This is the upper surface of the middle wing panel of a 1.9 kg aircraft that cruises at 20 m/s. Taking the wing pivot's axis and the chord line as datum (x forward, y to port, mm), the panel runs from x = 43 to −43 and between end fairings at y = ±285. Rigid foam fills it, except behind the spar in the middle: there a nylon block, from x = 10.9 to −22 and y = −42 to 42, is bonded to both skins and takes the screws and the receiver. A lower skin meets this one along the leading edge. An 8 mm square spar lies inside, centred at x = 15 and 3.4 above the chord line. Four screws with 5.7 mm heads at x = ±6, y = ±12.5 are fitted from above, as is a satellite receiver, 16 mm square, at x = 1, y = −28; it must receive through the wing. A 0.5 mm polycarbonate cover, taped on this skin from x = 18 to −15 and y = −41 to 41, then closes the holes. The whole panel lifts 34 N in a 4 g pull-up, at −15 to 50 °C. Yearly need: 100.

The foam supports the skin over most of its area, so a thin sheet will do. Polycarbonate, 0.5 mm thick, is formed in a hollow tool, which gives the air side the accurate face, and then trimmed and drilled. It also lets the satellite signal through.

The section is a four-digit one, 12% thick with 4% camber, suited to the lift coefficient of about 0.55 at cruise. It also houses the spar: the spar's top is 7.4 mm above the chord line, and the skin's inner face is at about 8.0 mm over its front edge.

The length is 569.7 mm, which leaves 0.15 mm for glue at each fairing. The same gap is shared with the lower skin at the nose.

Holes of 6.2 mm pass the screw heads. A 23 mm hole passes the receiver, whose diagonal is 22.6 mm. The narrowest strip left between the holes is 1.7 mm, so this area relies on what is bonded beneath it.

CAD program (CadQuery, mm):

```python
"""Centre upper skin."""

import math
import cadquery as cq


class Foil:
    def __init__(self, chord, thickness, camber, edge):
        self.chord = chord
        self.thickness = thickness
        self.camber = camber
        self.edge = edge


PORT, STARBOARD = 1, -1
SIDES = (PORT, STARBOARD)
BOND = 0.15
CENTRE = Foil(86, 0.12, 0.04, 1.4)
SKIN = 0.5
CENTRE_HALF = 285
WING_SCREWS = [(sx * 6, sy * 12.5) for sx in SIDES for sy in SIDES]
WING_SCREW_ROOM = 6.2
GNSS_X = 1
GNSS_Y = -28
ACCESS_D = 23
WING_LE = CENTRE.chord / 2


def stations(start, end, count):
    return [start + (end - start) * k / count for k in range(count + 1)]


def camber_z(foil, s):
    return foil.camber * foil.chord * (1 - ((s - 0.4) / (0.4 if s < 0.4 else 0.6)) ** 2)


def half_thickness(foil, s):
    shape = 0.2969 * math.sqrt(s) - 0.126 * s - 0.3516 * s ** 2 + 0.2843 * s ** 3 - 0.1036 * s ** 4
    return 5 * foil.thickness * foil.chord * shape + foil.edge * s / 2


def surface(foil, nose, side, front, rear, inset=0):
    """Points of the upper (1) or lower (-1) face from x = front to rear, with the leading edge at x = nose."""
    at = lambda s: cq.Vector(nose - s * foil.chord, camber_z(foil, s) + side * half_thickness(foil, s))
    first, last = (math.sqrt((nose - x) / foil.chord) for x in (front, rear))
    points = []
    for s in (root ** 2 for root in stations(first, last, 14)):
        way = (at(s + 1e-5) - at(s)).normalized() if s else cq.Vector(0, side)
        points.append(at(s) + cq.Vector(-way.y, way.x) * (side * inset))
    return points


def skin(foil, nose, rear, side, length):
    """Upper (1) or lower (-1) skin; the two meet in a glue line at the leading edge."""
    outer, inner = (surface(foil, nose, side, nose, rear, inset) for inset in (0, SKIN))
    glue_line = cq.Workplane("XY", origin=(nose, 0, 0)).box(3, length + 2, BOND)
    return (
        cq.Workplane("XZ")
        .spline(outer)
        .lineTo(inner[-1].x, inner[-1].y)
        .spline(inner[-2::-1], includeCurrent=True)
        .close()
        .extrude(length / 2, both=True)
        .cut(glue_line)
    )


result = (
    skin(CENTRE, WING_LE, -WING_LE, 1, 2 * CENTRE_HALF - 2 * BOND)
    .copyWorkplane(cq.Workplane("XY", origin=(0, 0, 10)))
    .pushPoints(WING_SCREWS)
    .hole(WING_SCREW_ROOM)
    .pushPoints([(GNSS_X, GNSS_Y)])
    .hole(ACCESS_D)
)
```
